A strip-guided indoor robot has an opening up to 210 mm wide in the front edge of its steel chassis, where magnetic sensors read a strip on the floor. We need a part that bridges this opening and takes a knock on the nose into the chassis, before the thin plastic skirt gives way onto the sensors.

Datum: the robot's centre, with the front at −y and heights from the chassis' top face. The chassis offers two M5 threads at x = ±115, y = −290. At 10 mm height the skirt's inner face lies at y = −302 in the middle and about −297 at x = ±124. The nearest sensor's front face is at y = −280. When the robot drives against something, its wheels push with up to 155 N.

The part must not disturb the strip's field. Indoor use, 300 a year.

The field decides the material: a steel bar beside the sensors would draw the strip's field to itself, so this is aluminium, 6061-T6 for strength. The contour follows the skirt, which a laser cuts from 10 mm plate without a tool; the two holes are drilled.

The front edge keeps 1 mm from the skirt's inner face, so the skirt bends only that far before the bar backs it. The rear edge is straight at y = −284 and leaves 4 mm to the sensor. That makes the bar about 17 mm deep in the middle, where bending is greatest. With 155 N between screws 230 mm apart, the moment is 155 × 230 / 4 = 8,900 N mm, and the stress about 18 MPa. It bends by some 0.13 mm. A sharp impact remains to be tested.

The bar is 248 mm long, which carries it past both screws. Its outer corners are rounded to 3 mm.

CAD program (CadQuery, mm):

```python
"""Nose bar. Spans the sensors' bay just behind the skirt's hem, and takes a knock on the nose into the chassis. Aluminium leaves the strip's field alone."""

import math
import cadquery as cq

SIDES = (1, -1)  # left, right
CLEAR = {3: 3.4, 4: 4.5, 5: 5.5, 6: 6.6, 8: 9, 10: 10.5}  # clearance holes
WALL = 2.8
SEAM_DRAFT = 2
SKIRT = [(10, 271, 307, 257, 4.2, 3), (40, 269, 305, 255, 4.2, 3), (70, 267, 303, 253, 4.2, 3), (150, 254, 291, 234, 3.8, 3), (240, 234, 272, 208, 3.3, 2.5),
         (360, 209, 245, 173, 2.9, 2), (570, 174, 202, 121, 2.7, 2), (720, 150, 165, 93, 2.6, 2), (820, 133, 134, 76, 2.5, 2), (865, 125, 118, 70, 2.5, 2),
         (895, 121, 111, 68, 2.5, 2)]
GROOVE_Z, GROOVE_H, GROOVE_DEPTH, GROOVE_FLANK, GROOVE_END = 200, 72, 18, 23, 70  # sensor groove; it runs out before the side seams
CHASSIS_Z, CHASSIS_T = 25, 5
FLOOR = CHASSIS_Z + CHASSIS_T
NOSE_W, NOSE_BACK, NOSE_T, NOSE_GAP, NOSE_SCREWS = 248, -284, 10, 1, [(side * 115, -290) for side in SIDES]  # a bar behind the skirt's hem


def between(rows, places, s):
    """The row at place s, on curves that pass through the given rows and never overshoot them."""
    rates = [[(v - u) / (q - p) for u, v in zip(a, b)] for a, b, p, q in zip(rows, rows[1:], places, places[1:])]
    slopes = [rates[0], *([2 * p * q / (p + q) if p * q > 0 else 0 for p, q in zip(a, b)] for a, b in zip(rates, rates[1:])), rates[-1]]
    k = max(sum(p <= s for p in places[:-1]) - 1, 0)
    h = places[k + 1] - places[k]
    t = (s - places[k]) / h
    return [(1 + 2 * t) * (1 - t) ** 2 * a + t * (1 - t) ** 2 * h * p + t * t * (3 - 2 * t) * b + t * t * (t - 1) * h * q
            for a, b, p, q in zip(rows[k], rows[k + 1], slopes[k], slopes[k + 1])]


def oval(turn, half, depth, fullness, draft=SEAM_DRAFT):
    """Radius of a full oval at an angle from its side, with draft away from the side seams."""
    r = (abs(math.cos(turn) / half) ** fullness + abs(math.sin(turn) / depth) ** fullness) ** (-1 / fullness)
    return r / (1 + math.tan(math.radians(draft)) * r * abs(math.sin(turn)) * math.cos(turn) ** 2 / half)


def ramp(t):
    t = min(max(t, 0), 1)
    return t * t * (3 - 2 * t)


def skirt_point(z, turn):
    def radius(height):
        _, half, front, back, fullness, draft = between(SKIRT, [row[0] for row in SKIRT], height)
        return oval(turn, half, front if math.sin(turn) < 0 else back, fullness, draft)

    r = radius(z)
    groove = ramp((GROOVE_H / 2 - abs(z - GROOVE_Z)) / GROOVE_FLANK) * ramp((-r * math.sin(turn) - GROOVE_END) / 90)
    r += groove * (radius(GROOVE_Z) - GROOVE_DEPTH - r)
    return cq.Vector(r * math.cos(turn), r * math.sin(turn), z)


def tangent(surface, z, degrees):
    """The plane that touches a shell at a height and an angle round it; its y points up and its z out."""
    turn = math.radians(degrees)
    across, up = surface(z, turn + 0.01) - surface(z, turn - 0.01), surface(z + 1, turn) - surface(z - 1, turn)
    return cq.Plane(surface(z, turn), across, across.cross(up))


def outline(surface, z, inset, arcs=16):
    """A plate's outline of arcs, inset from a shell."""
    count = 2 * arcs
    planes = [tangent(surface, z, 360 * k / count) for k in range(count)]
    points = [cq.Vector(p.origin.x, p.origin.y, 0) - cq.Vector(p.zDir.x, p.zDir.y, 0).normalized() * inset for p in planes]
    return cq.Wire.assembleEdges([cq.Edge.makeThreePointArc(points[k], points[k + 1], points[(k + 2) % count]) for k in range(0, count, 2)])


plate = cq.Workplane("XY").add(outline(skirt_point, FLOOR + NOSE_T, WALL + NOSE_GAP, 30)).toPending().extrude(NOSE_T)
bay = cq.Workplane("XY").box(NOSE_W, NOSE_W, NOSE_T, centered=(True, False, False)).translate((0, NOSE_BACK - NOSE_W, 0))

result = (
    plate.intersect(bay)
    .faces("<X or >X").edges("|Z").fillet(3)
    .faces(">Z").workplane(origin=(0, 0, 0))
    .pushPoints(NOSE_SCREWS).hole(CLEAR[5])
)
```
